A spray nozzle is swung in a circle by a crank at 90 rpm, and the crank's side force of 2.5 kN must not reach the shaft of the small hydraulic motor that turns it. Design the holder for the bearing between them, a sealed double-row type of 62 mm outside diameter and 23.8 mm width. It stands on a 10 mm steel plate, concentric with the motor below. Three M6 cap screws that hold the motor stand up from the plate on a 45 mm circle, with heads 10 mm across and 6 high. The crank's hub sits in the bearing and slides over the motor's 16 mm shaft. The crank's disc, 64 mm across, turns from 33 mm above the plate. The force acts 80 mm above the plate. Rebound and water get in; 25 a year.

The bearing has to sit low, because 2.5 kN acts 61 mm above its middle and loads it with about 150 N·m. What stops it going lower are the motor's screws: their heads reach 27.5 mm from the axis and 6 mm up. A recess 58 mm across and 7 deep clears them, and its upper edge is the ledge the outer ring rests on.

Above it the seat is bored to 61.98 mm, a light press, and is 24 mm deep for the 23.8 mm ring. The ring-shaped body is 31 mm high, 2 mm below the turning disc.

Four M6 screws hold it on a 77 mm circle. Their heads come to 33.5 mm from the axis and so miss the 32 mm disc edge. The body has no spigot, and its 6.6 mm holes leave it 0.3 mm of play each way. So it goes on with bearing and crank already in it, the motor's shaft centres it through the crank, and only then are the four screws tightened. Bolted down off centre, it would bend the shaft. The body is 92 mm across, turned from C45 tube in two set-ups, and blackened so that no paint builds up in the seat.

CAD program (CadQuery, mm):

```python
"""Crank housing. Its bearing carries the eccentric, and keeps the nozzle's moment off the motor's shaft."""

import cadquery as cq

CLEAR = {4: 4.5, 5: 5.5, 6: 6.6, 8: 9, 10: 11, 12: 13.5, 16: 17.5, 20: 22}
SUPPORT_RINGS = (30, 62, 23.8)
BEARING_GRIP = 0.02
SUPPORT_SEAT = SUPPORT_RINGS[1] - BEARING_GRIP
HOUSING, HOUSING_RECESS, HOUSING_BOLTS = (92, 31), (58, 7), 77  # diameter and height; the recess clears the motor's screws

(d, high), (recess, low), r = HOUSING, HOUSING_RECESS, SUPPORT_SEAT / 2
housing = (
    cq.Workplane("XZ")
    .polyline([(recess / 2, 0), (d / 2, 0), (d / 2, high - 1), (d / 2 - 1, high), (r + 0.5, high), (r, high - 0.5), (r, low), (recess / 2, low)])
    .close()
    .revolve(360, (0, 0), (0, 1))
)
holes = cq.Workplane("XY").polarArray(HOUSING_BOLTS / 2, 45, 360, 4).circle(CLEAR[6] / 2).extrude(high)

result = housing.cut(holes)
```
